Background: the gear train in a toy robot's foot needs a cover that steadies its pins and hangs the unit in the foot. Two per robot, 400,000 a year.

From the motor shaft (forward, up), with heights off the gearbox plate's face:
- Steel pins, 2 mm, at (±11.5, 0), ending at 9.6.
- Idlers, 18.6 mm across, on both pins, 1.85 to 3.85.
- A gear of 19.1 mm on the motor axis, up to 5.65. Another on the rear pin, up to 7.8, needs an end stop.
- Motor pinion, 5.9 mm across, ending at 8.8.
- Axle gears, 11.9 mm, at (±25.0, −4.6), up to 3.85.
- Screws, 2.3 × 10 mm, at (±22.4, 8.4), into posts behind the plate.
- Foot: 5.1 mm sockets on the axle lines, from 5.1 to 7.3. Its shell is at 10.9; its sole closes the gearbox below.

The feet carry up to 55 N each.

The gears stand at different heights, so the cover is stepped. It is 5.1 mm high over idlers and axle gears, and rises to a 9.4 mm hood over the motor axis and the rear pin, with a tower 7 mm across for the front pin. That fits it into the foot.

The gear pins act as dowels. Their far ends enter 2.04 mm blind holes, so each pin is held at both ends and the cover finds its own place. Caps over the holes reach 10.6 mm, inside the foot's shell. The boss round the rear hole comes down to 7.95 mm and stops the upper gear with 0.15 mm of play.

The pinion reaches into the hood's roof, so a hole clears it. The underside is left open, since the sole closes it and the axle gears need the room.

Two bosses on the axle lines hang the gearbox in the foot. Their draft leaves them 4.8 mm across in the 5.1 mm sockets, with about 0.3 mm of play. The screws clamp 2.2 mm lugs. It is moulded in ABS with walls of about 1.2 mm.

The part in CadQuery (millimetres):

```python
"""Gearbox cover. x runs forward from the motor shaft and y up from the floor, so the shaft is at y = 14.6; z is the height off the plate's face."""

import math
import cadquery as cq


def slope(degrees):
    return math.tan(math.radians(degrees))


def both_sides(points):
    """An outline that is symmetric about x = 0, from its right half."""
    return [*points, *((-p[0], *p[1:]) for p in reversed(points) if p[0])]


def oblong(x0, x1, y0, y1, r=0):
    return [(x0, y0, r), (x1, y0, r), (x1, y1, r), (x0, y1, r)]


RIB = 1.2
DRAFT = 1.0
FINE_DRAFT = 0.85
PLAY = 0.15  # a side, between pieces that move
CLEAR_D = 2.5
WELL_D = 5
LEAD_IN = 0.4  # chamfer at the mouth of a bore or socket
MODULE = 0.5
PINION_Z = 9
GEAR_Z = 37
IDLER_Z = 36
AXLE_GEAR_Z = 21
SHIFT = 0.4
ADDENDUM = 0.95
GEAR_T, PINION_T, WHEEL_T = 2, 2.3, 1.5  # plain gears; the two parts of a compound gear
SHAFT_D = 2
ROLLER_D = 20
MOTOR_Z = 14.6
PIN_X, AXLE_Z = MODULE * (PINION_Z + GEAR_Z) / 2, ROLLER_D / 2
AXLE_X = PIN_X + math.sqrt((MODULE * (IDLER_Z + AXLE_GEAR_Z) / 2) ** 2 - (MOTOR_Z - AXLE_Z) ** 2)
AXLES, GEAR_PINS, MOTOR_AT = [(AXLE_X, AXLE_Z), (-AXLE_X, AXLE_Z)], [(PIN_X, MOTOR_Z), (-PIN_X, MOTOR_Z)], (0, MOTOR_Z)
MOTOR_BOSS_H = 1.6
EYELET_WALL = 0.25
MOTOR_FACE = 7.4  # from the foot's middle, as are the next sizes
PLATE_FACE, EYELET_SEAT = MOTOR_FACE + 1.4, MOTOR_FACE + MOTOR_BOSS_H + EYELET_WALL + 0.05
PAD_FACE = EYELET_SEAT + RIB  # the plate's pads, on which the gears run
IDLER_FACE = PAD_FACE + PLAY
FIRST_FACE = IDLER_FACE + GEAR_T + PLAY
THRUST_FACE = FIRST_FACE + PINION_T + WHEEL_T + PLAY
GEARBOX_W = 13.9
AXLE_BOSS_W = 15.9
AXLE_BOSS_D = 5
GEAR_PIN_L, GEAR_PIN_SEAT = 10, MOTOR_FACE + 1
GEARBOX_SCREWS = [(22.4, 23), (-22.4, 23)]
GEARBOX_LUG = 2.2
GEARBOX = both_sides([(32.4, 5.7, 4), (32.4, 14.6, 4), (25.4, 18.9, 2), (25.4, 25.7, 3)])
GEAR_HOOD_W = THRUST_FACE + 0.25 + RIB
GEAR_HOOD = [(-22.6, 6.4, 3), (11.2, 6.4, 5), (11.2, 25.6, 10.5), (-22.6, 25.6, 10.5)]


def outline(corners, inset, z):
    """A polygon of corners (x, y) or (x, y, radius), drawn in by inset, at the height z."""
    points, count = [cq.Vector(c[0], c[1], z) for c in corners], len(corners)
    hand = math.copysign(1, sum(points[i - 1].cross(points[i]).z for i in range(count)))
    sides = [points[(i + 1) % count] - points[i] for i in range(count)]
    turns = [math.atan2(sides[i - 1].cross(sides[i]).z, sides[i - 1].dot(sides[i])) for i in range(count)]
    needs = [(c[2] if len(c) > 2 else 0) * abs(math.tan(t / 2)) for c, t in zip(corners, turns)]
    fits = [min(1, 0.97 * sides[i].Length / (needs[i] + needs[(i + 1) % count] + 1e-9)) for i in range(count)]
    bends = []
    for i in range(count):
        a, b, half = sides[i - 1].normalized(), sides[i].normalized(), abs(turns[i]) / 2
        tip = points[i] + cq.Vector(-(a + b).y, (a + b).x, 0) * (hand * inset / (1 + a.dot(b)))
        if not needs[i]:
            bends.append([tip])
            continue
        r = max(corners[i][2] * min(fits[i - 1], fits[i]) - inset * hand * math.copysign(1, turns[i]), 0.1)
        bends.append([
            tip - a * (r * math.tan(half)),
            tip + (b - a).normalized() * (r / math.cos(half) - r),
            tip + b * (r * math.tan(half)),
        ])
    edges = []
    for bend, following in zip(bends, bends[1:] + bends[:1]):
        if len(bend) > 1:
            edges.append(cq.Edge.makeThreePointArc(*bend))
        edges.append(cq.Edge.makeLine(bend[-1], following[0]))
    return cq.Wire.assembleEdges(edges)


def prism(corners, z0, z1, draft=DRAFT):
    """The outline from z0 up to z1. It narrows upward by draft, or widens if that is negative."""
    wires = [outline(corners, 0, z0), outline(corners, (z1 - z0) * slope(draft), z1)]
    return cq.Workplane(obj=cq.Solid.makeLoft(wires, True))


def pegs(places, d, z0, z1, draft=DRAFT):
    """Round prisms, d across at z0."""
    top = d / 2 - (z1 - z0) * slope(draft)
    return cq.Workplane("XY").newObject(
        [cq.Solid.makeCone(d / 2, top, z1 - z0, cq.Vector(x, y, z0)) for x, y in places]
    )


def seat_hole(at, d, mouth, end, chamfer=LEAD_IN):
    """The seat of a steel pin, with a lead-in at its mouth."""
    return (
        cq.Workplane("XZ")
        .polyline([(0, mouth), (d / 2 + chamfer, mouth), (d / 2, mouth + chamfer), (d / 2, end), (0, end)])
        .close()
        .revolve(360, (0, 0, 0), (0, 1, 0))
        .translate((at[0], at[1], 0))
    )


def gearbox_cover():
    """Drawn from the plate's face; the two gear pins are its dowels."""
    low, high, head = GEARBOX_W - PLATE_FACE, GEAR_HOOD_W - PLATE_FACE, WELL_D / 2 - 0.1
    pin_end, thrust = GEAR_PIN_SEAT + GEAR_PIN_L + 0.1 - PLATE_FACE, THRUST_FACE - PLATE_FACE

    skin = (
        prism(GEARBOX, 0, low)
        .union(prism(GEAR_HOOD, 0, high).edges(">Z").fillet(1.2))
        .union(pegs(GEAR_PINS[:1], 7, 0, high - 0.1))
        .union(pegs(AXLES, AXLE_BOSS_D, 0, AXLE_BOSS_W - PLATE_FACE))
        .union(pegs(GEAR_PINS, 4.2, 0, pin_end + 0.9))
    )
    for x, y in GEARBOX_SCREWS:  # room for the screws' heads
        corners = oblong(x - math.copysign(head, x), x + math.copysign(5, x), y - head, y + 5, head)
        skin = skin.cut(prism(corners, GEARBOX_LUG, high + 1, draft=-DRAFT))
    skin = skin.cut(
        cq.Workplane("XY", origin=(0, 0, -1)).pushPoints(GEARBOX_SCREWS).circle(CLEAR_D / 2).extrude(high + 1)
    )

    room = MODULE * (GEAR_Z + 2 * (ADDENDUM - SHIFT)) + 0.8
    core = (
        prism(oblong(-28.5, 28.5, 3, 11), 0, low - RIB)  # the sole closes it from below
        .union(prism(oblong(-33.5, 33.5, 3, 8), 0, low - RIB))
        .union(prism(oblong(-17, 7, 3, 11), 0, high - RIB))
        .union(pegs(GEAR_PINS, room, 0, low - RIB))
        .union(pegs(AXLES, MODULE * (AXLE_GEAR_Z + 2 * (ADDENDUM + SHIFT)) + 0.8, 0, low - RIB))
        .union(pegs([MOTOR_AT, GEAR_PINS[1]], room + 0.1, 0, high - RIB))
        .union(pegs(GEAR_PINS[:1], 4.6, 0, high - RIB))
        .cut(pegs(GEAR_PINS[1:], 4.2, thrust, high, -FINE_DRAFT))  # takes the first gear's thrust
    )
    for at, mouth in zip(GEAR_PINS, (high - RIB, thrust)):
        core = core.union(seat_hole(at, SHAFT_D + 0.04, mouth, pin_end))
    # clear of the axles and the motor's pinion
    core = core.union(pegs(AXLES, AXLE_BOSS_D - 2.2, 0, high, FINE_DRAFT)).union(
        pegs([MOTOR_AT], MODULE * (PINION_Z + 2 * (ADDENDUM + SHIFT)) + 1, 0, high + 0.5)
    )
    return skin.cut(core)


result = gearbox_cover()
```
